An upright column stands on the table of a motorized stage, and this part joins the two. Take the table's centre as origin. The table is 80 mm wide in x, with M4 threads on a 70 mm square and 5 mm dowels at x ±20. The column covers x -23 to -5 and is 54 mm wide, with M6 threads at x -14, y ±11 and dowel holes at y ±21. A gusset behind it has one M4 thread at x -31.5. A jammed drive can press down with 500 N at 195 mm ahead of the centre. The column is assembled on the bench and then bolted to the table from above. Ten a year.

The load tips the column forward with 500 x 200 = 100 N m about its front face. I use a 10 mm plate of 6061-T6, 79 x 80 mm, milled flat on both faces.

Column and gusset are screwed on from below, so the heads must be sunk. The M6 heads leave 3.5 mm of plate and the M4 head 5.8 mm. Shared by lever, the gusset's screw takes about 3.1 kN and each M6 about 1.0 kN. Around the M4 head that is 24 MPa in shear. The screw itself sees 350 MPa, which makes it the most heavily loaded point of the joint.

The four M4 holes to the table lie at y ±35, outside the column, where a key reaches them from above. Slip holes take the table's dowels, and press-fit holes hold the column's.

The model, in CadQuery:

```python
"""Column foot."""

import cadquery as cq


def span(size, middle=0):
    return (middle - size / 2, middle + size / 2)


def grid(xs, ys):
    """Every point that the given x and y values make."""
    return [(x, y) for x in xs for y in ys]


CLEARANCE = {2: 2.4, 2.5: 2.9, 3: 3.4, 4: 4.5, 5: 5.5, 6: 6.6}
COUNTERBORE = {3: 6.2, 4: 7.5, 5: 9.5, 6: 11}
SINK = {3: 3.2, 4: 4.2, 5: 5.5, 6: 6.5}
DOWEL = (5, 10)
TIGHT = -0.02
SLIP = 0.02
DOWEL_D, DOWEL_L = DOWEL
EDGE, LEAD_IN = 0.5, 0.3
STAGE_W = 80
MOUNT = span(70)
DOWELS = span(40)
RUN_GAP = 0.5
COLUMN_FOOT_T = 10
COLUMN_FACE = -5
COLUMN_T = 18
COLUMN_SCREW_Y = span(22)
COLUMN_DOWEL_Y = span(42)
GUSSET_W = 17


def seat(body, points, d, depth=None):
    """A fitting bore with a lead-in."""
    return body.pushPoints(points).cskHole(d, d + 2 * LEAD_IN, 90, depth)


def reamed(body, points, d, depth):
    body = seat(body, points, d, depth)
    return body.pushPoints(points).hole(round(d - 0.2, 1), depth + 0.6)


def dowel_press(body, points):
    """The hole that holds half of a dowel."""
    return reamed(body, points, DOWEL_D + TIGHT, DOWEL_L / 2)


column_x = COLUMN_FACE - COLUMN_T / 2
gusset_x = COLUMN_FACE - COLUMN_T - GUSSET_W / 2

foot = (
    cq.Workplane("XY")
    .box(STAGE_W - 2 * RUN_GAP, STAGE_W, COLUMN_FOOT_T, centered=(True, True, False))
    .faces("|Z")
    .edges()
    .chamfer(EDGE)
)

foot = (
    foot.faces(">Z")
    .workplane(origin=(0, 0, 0))
    .pushPoints(grid(MOUNT, MOUNT))
    .hole(CLEARANCE[4])
)
foot = dowel_press(foot, grid([column_x], COLUMN_DOWEL_Y))

foot = seat(
    foot.faces("<Z").workplane(origin=(0, 0, 0)),
    grid(DOWELS, [0]),
    DOWEL_D + SLIP,
)
foot = (
    foot.pushPoints(grid([column_x], COLUMN_SCREW_Y))
    .cboreHole(CLEARANCE[6], COUNTERBORE[6], SINK[6])
    .pushPoints([(gusset_x, 0)])
    .cboreHole(CLEARANCE[4], COUNTERBORE[4], SINK[4])
)

result = foot
```
